Replaceable blade for a hand cutter for plastic pipe up to 60.3 mm outside. It swings 90° about a 7.84 mm sleeve. Measure from the sleeve's centre: x toward the handle, y toward the open side.

- The blade sits between two plates 3.0 mm apart and enters a 3.4 mm slot as it shuts.
- With the blade open, its carrier supports it along a line at 33° to x, 16 mm behind the sleeve's centre. The line is solid to 40 mm out.
- A retaining pin with a 6 mm collar stands 44 mm out along that line's direction and 13 mm behind the centre. It slides back 6.3 mm; the blade must then come out along the line, without tools.
- Open, it leaves room for the pipe beside a hook lip at (-80, -15.5).
- Shut, its edge has passed the pipe's support, which runs through (-52, -37), (-37, -34) and (-17, -22).
- Cutting takes 2,000 N; a forced lever gives 4,300 N.
- 200,000 a year, plus spares.

Tool steel O1 is blanked from strip, oil hardened to 57 HRC and ground to 2.9 mm. The edge is ground after the quench, so the furnace cannot warp or decarburize it, and under coolant, because the wheel's heat would soften it.

Two straight edges meet in a blunt point 38.5 mm from the pivot. The point pierces the wall first, and the edges then slice outward. The bevels include 11° to part the pipe easily, and a 24° hone backs up the edge itself. The last 4 mm before the pivot stay unground.

An open hook takes the sleeve, so the blade slides off along its heel. A 6.1 mm notch takes the pin's collar and blocks that way in use. The cut pushes the blade the same way, so the pin holds about 1,800 N. The hook's lower lip reaches 7 mm past the pivot and lies on the carrier, so the blade cannot tip forward.

The heel carries the turning load, and 24 N m more from the pin's push 13 mm behind the sleeve's centre: 101 N m / 40 mm is about 2,500 N. The root of the hook is the weak spot, at an estimated 1,180 MPa with the lever forced; that needs a test.

CAD program (OpenSCAD, mm):

```openscad
// Blade.

$fn = 256;

PIVOT_D = 8;
HEEL_ANGLE = 33;
HEEL = 16;
HEEL_LENGTH = 53.5;
HOOK_LIP = 7;

function polar(radius, angle, centre = [0, 0]) = centre + radius * [cos(angle), sin(angle)];

function turned(point, angle) = polar(norm(point), atan2(point[1], point[0]) + angle);

function unit(v) = v / norm(v);

// A place on the blade's heel: out from the pivot, and ahead toward the tip.
function heel(out, ahead) = turned([out, ahead], HEEL_ANGLE);

BLADE_T = 2.9;
RELEASE_OUT = 44;
RELEASE_AHEAD = -13;
COLLAR_D = 6;
SLOT_PLAY = 0.1;
TIP = [-47.9, 71.4];
POINT = [-31.9, 21.5];
EDGE_END = heel(-4, PIVOT_D / 2);
TIP_ROUND = 2;
BLADE_BACK = [[35, 42, 45], [-32, 83, 23]];
BEVELS = [[0.15, 5.5], [0.02, 12]];  // half thickness at the edge and angle, ground and then honed
RICASSO = 4;  // left unground before the pivot's seat

// A closed outline through corners of [x, y, radius].
function outline(corners) =
    let (n = len(corners), points = [for (c = corners) [c[0], c[1]]])
    [for (i = [0 : n - 1])
        let (
            corner = points[i],
            radius = corners[i][2],
            before = unit(points[(i + n - 1) % n] - corner),
            after = unit(points[(i + 1) % n] - corner),
            half = acos(before * after) / 2,
            inward = unit(before + after),
            centre = corner + inward * radius / sin(half),
            middle = atan2(-inward[1], -inward[0]),
            sweep = sign(cross(after, before)) * (90 - half),
            steps = ceil($fn * (90 - half) / 180)
        )
        for (k = [0 : steps]) polar(radius, middle + sweep * (2 * k / steps - 1), centre)
    ];

// What the wheel takes off above one straight edge of the blade.
module bevel(start, end, land, angle) {
    along = end - start;
    width = (BLADE_T - land) / tan(angle);
    section = [[-0.1, land - 0.1 * tan(angle)], [width, BLADE_T], [-0.1, BLADE_T]];
    length = norm(along) + 8 + (end == EDGE_END ? -RICASSO : 20);
    translate(start)
        rotate(atan2(along[1], along[0]))
            translate([-8, 0, 0])
                rotate([90, 0, 90])
                    linear_extrude(height = length)
                        polygon(section);
}

// The hook's lip reaches past the pivot, so that it lies on the carrier and the blade cannot tip forward.
function blade_outline() =
    let (
        seat = PIVOT_D / 2,
        notch = (COLLAR_D + SLOT_PLAY) / 2,
        hook = [
            [seat, seat, seat - 0.02],
            [seat, -seat, seat - 0.02],
            [-HOOK_LIP, -seat, 2],
            [-HOOK_LIP, -HEEL, 1]
        ],
        back = [
            [RELEASE_OUT - notch, -HEEL, 0.6],
            [RELEASE_OUT - notch, RELEASE_AHEAD + notch, notch - 0.1],
            [RELEASE_OUT + notch, RELEASE_AHEAD + notch, notch - 0.1],
            [RELEASE_OUT + notch, -HEEL, 0.6],
            [HEEL_LENGTH, -HEEL, 1.5]
        ]
    )
    concat(
        [[TIP[0], TIP[1], TIP_ROUND], [POINT[0], POINT[1], 1.5], [EDGE_END[0], EDGE_END[1], 0.8]],
        [for (c = concat(hook, back)) let (p = heel(c[0], c[1])) [p[0], p[1], c[2]]],
        BLADE_BACK
    );

module blade() {
    difference() {
        linear_extrude(height = BLADE_T, center = true)
            polygon(outline(blade_outline()));
        for (side = [0, 1], edge = [[TIP, POINT], [POINT, EDGE_END]], b = BEVELS)
            mirror([0, 0, side])
                bevel(edge[0], edge[1], b[0], b[1]);
    }
}

blade();
```
